One bracket shape serves a 220 g walking robot three times: as both shins and as the neck. 3,000 are needed a year. Datum: the vertical servo axis. Foam tape fills the 1 mm gaps: it joins this piece to horn, ankle servo and body, and the plate to the horn.

As a shin:
- The hip servo's horn lies inside, 1 mm below the top: disc 20 mm across and 1.2 thick, 5.5 mm hub entering from above, 1 mm holes 6.7 mm from the axis.
- Under the disc come a 1 mm gap and a 1 mm plate. A key with a 6 mm short arm must then enter from the open back or side.
- The plate's tail, 11 mm wide, passes down through the bottom; its front face is 5.3 mm behind the axis.
- The ankle servo's end, 11.5 mm wide, joins the underside. Its ear rises 3.5 mm past the underside in front of the piece, with its back face 11.7 mm ahead of the axis.

As a neck:
- It stands over body ribs 11.2 mm wide overall, starting 5.3 mm behind the axis. The head's horn sits on top and is screwed from below.

Worst load: 2.2 N down the axis, 0.127 N m about the front-to-back axis.

The horn needs a flat above it and the ankle servo a flat below, with open access between them. A channel bent from 1 mm aluminium 5052-H32 gives all three, with no special tool but a 12 mm blade for the second bend.

The web's inner face is 10.5 mm ahead of the axis and clears the horn's disc by 0.5 mm. Its outer face, at 11.5 mm, clears the ankle servo's ear by 0.2 mm. The channel is 14 mm high, so 12 inside. Horn, gaps and plate take 4.2 mm, and the 7.8 left admits the 6 mm key.

Holes of 6 mm through both legs pass the horn's hub, and the screwdriver when the piece is a neck. Two 1 mm holes in the top, 13.4 mm apart, take pins that centre the horn. A notch 11.4 mm wide in the bottom leg guides the shin's tail, and fits the body's ribs at the neck.

If the top leg alone carried the loads, 2.2 N at 11 mm from the web would bend it at 24 / 3.3 = 7 MPa, and 0.127 N m would twist it at 3 × 127 / 20 = 19 MPa. Both are low for this alloy.

The part in build123d (millimetres):

```python
"""Channel."""

import math
from build123d import *

STRIP_W = 20
STRIP_T = 1
BEND_R = 1
HUB_HOLE = 6  # passes a horn's hub, or the screwdriver
CHANNEL_LEG = 19.5
CHANNEL_H = 14
CHANNEL_AXIS = 11.5  # from the web to the servo's axis
CHANNEL_END_R = 8  # on the upper leg
STAY_W = 11  # the shin stay, behind the ankle servo
STAY_PLAY = 0.2  # in the channel's notch
NOTCH_R = 0.5
CHANNEL = (CHANNEL_AXIS - CHANNEL_LEG, (CHANNEL_LEG, CHANNEL_H, CHANNEL_LEG), (90, 90))
TAPE_T = 1
SERVO_H = 21
EAR_DROP = 5  # from the top to the ears' underside
HORN_HOLE = 1
HORN_RADII = (4.7, 6.7, 8.7)
HORN_PINS = 2 * HORN_RADII[1]  # two 1 mm pins through horn, pad and strip centre and clock the horn while it is stuck on
EAR_GAP = 0.2
ANKLE_Y = -CHANNEL_AXIS - EAR_GAP - EAR_DROP
STAY_Y = ANKLE_Y + SERVO_H + TAPE_T  # its front face
NOTCH_W = STAY_W + 2 * STAY_PLAY  # the channel's notch guides the stay, and at the neck it sits on the shell's guides
NOTCH_Y = STAY_Y - STAY_PLAY
FROM_RIGHT = (Align.MAX, Align.CENTER)


def strip_section(start, legs, bends):
    """The edge of a strip in XZ: the first leg lies on z = 0, and every bend folds toward the inside."""
    outer, inner, heading = [Vector(start, 0)], [Vector(start, STRIP_T)], 0
    for leg, bend in zip(legs, (*bends, 0)):
        outer.append(outer[-1] + Vector(leg, 0).rotate(Axis.Z, heading))
        inner.append(outer[-1] + Vector(-STRIP_T * math.tan(math.radians(bend / 2)), STRIP_T).rotate(Axis.Z, heading))
        heading += bend
    with BuildSketch(Plane.XZ) as section:
        with BuildLine():
            FilletPolyline(*outer, radius=BEND_R + STRIP_T)
            Line(outer[-1], inner[-1])
            FilletPolyline(*inner[::-1], radius=BEND_R)
            Line(inner[0], outer[0])
        make_face()
    return section.sketch


section = strip_section(*CHANNEL)
with BuildPart() as channel:
    extrude(section, amount=STRIP_W / 2, both=True)
    fillet(channel.edges().filter_by(Axis.Z).group_by(Axis.X)[0].group_by(Axis.Z)[-1], CHANNEL_END_R)
    Hole(HUB_HOLE / 2)
    with BuildSketch():
        with Locations((-NOTCH_Y, 0)):
            RectangleRounded(CHANNEL_LEG, NOTCH_W, NOTCH_R, align=FROM_RIGHT)
    extrude(amount=STRIP_T, mode=Mode.SUBTRACT)
    with Locations((0, 0, CHANNEL_H)), GridLocations(0, HORN_PINS, 1, 2):
        Hole(HORN_HOLE / 2, STRIP_T)

result = channel.part
```
